- Job: turn a small gear's rotation into the height adjustment of a mower's cutter, and hold the height with the power off.
- Datum: top face of the lower support, upward positive.
- Lower support: plastic, 6.2 mm hole, 10 mm deep.
- Upper support: plastic plate from 108 to 111 mm, 6.2 mm hole.
- Gear: pressed on above the plate, from 111.3 mm; bore 5.92 mm with one flat, 4.92 mm across. A cover lies at 122 mm.
- Nut: brass, M10 × 1.5, 16 mm long; its lower end travels from 42 to 82 mm.
- Loads: about 32 N in normal use, 120 N either way against an end stop; torque 0.2 N m.
- Dry room with some dew, greased.
- 20,000 pieces a year.

M10 × 1.5 has a lead angle of 3°, well under the friction angle of greased brass on steel, so the cutter can't wind itself down and no brake is needed. I turn the screw from 303 stainless bar, which machines freely and doesn't mind dew. The flat is milled afterwards.

The thread runs from 36 to 107.6 mm. The nut needs 42 to 98 mm, so it never reaches either end. Below that the bar stays plain at 10 mm.

Both ends step down to 6 mm journals, which run directly in the plastic supports at this low speed. The steps take the thrust: 120 N on the lower one is about 3.6 MPa, and on the upper one about 6 MPa. There is 0.4 mm of end play between the supports. The top journal has a flat, 5 mm across, from 111.3 to 121 mm, which drives the gear and stays clear of the bearing.

CAD program (OpenSCAD, mm):

```openscad
// Lead screw. z points up; the datum, the top face of the lower support, lies at z = 100.

$fn = 96;

LEAD = [10, 1.5];
LEAD_Z = [91, 100, 207.6, 221];
JOURNAL = 6;
JOURNAL_FLAT = 5;
TOWER_Z = 211;
LEAD_FLAT_Z = TOWER_Z + 0.3;
eps = 0.01;

// Half of the side view: (radius, z).
module lead_profile() {
    foot = LEAD_Z[0];
    low = LEAD_Z[1];
    high = LEAD_Z[2];
    top = LEAD_Z[3];
    r = LEAD[0] / 2;
    j = JOURNAL / 2;
    polygon([
        [0, foot], [j - 0.4, foot], [j, foot + 0.4], [j, low],
        [r - 0.5, low], [r, low + 0.5], [r, high - 1], [r - 1, high],
        [j, high], [j, top - 0.4], [j - 0.4, top], [0, top]
    ]);
}

// M10 x 1.5: with a lead angle of 3 degrees it holds the cutter by itself.
module lead_screw() {
    difference() {
        rotate_extrude() lead_profile();
        // the flat on the upper journal
        translate([JOURNAL_FLAT - JOURNAL / 2, -JOURNAL, LEAD_FLAT_Z])
            cube([JOURNAL, 2 * JOURNAL, LEAD_Z[3] - LEAD_FLAT_Z + eps]);
    }
}

lead_screw();
```
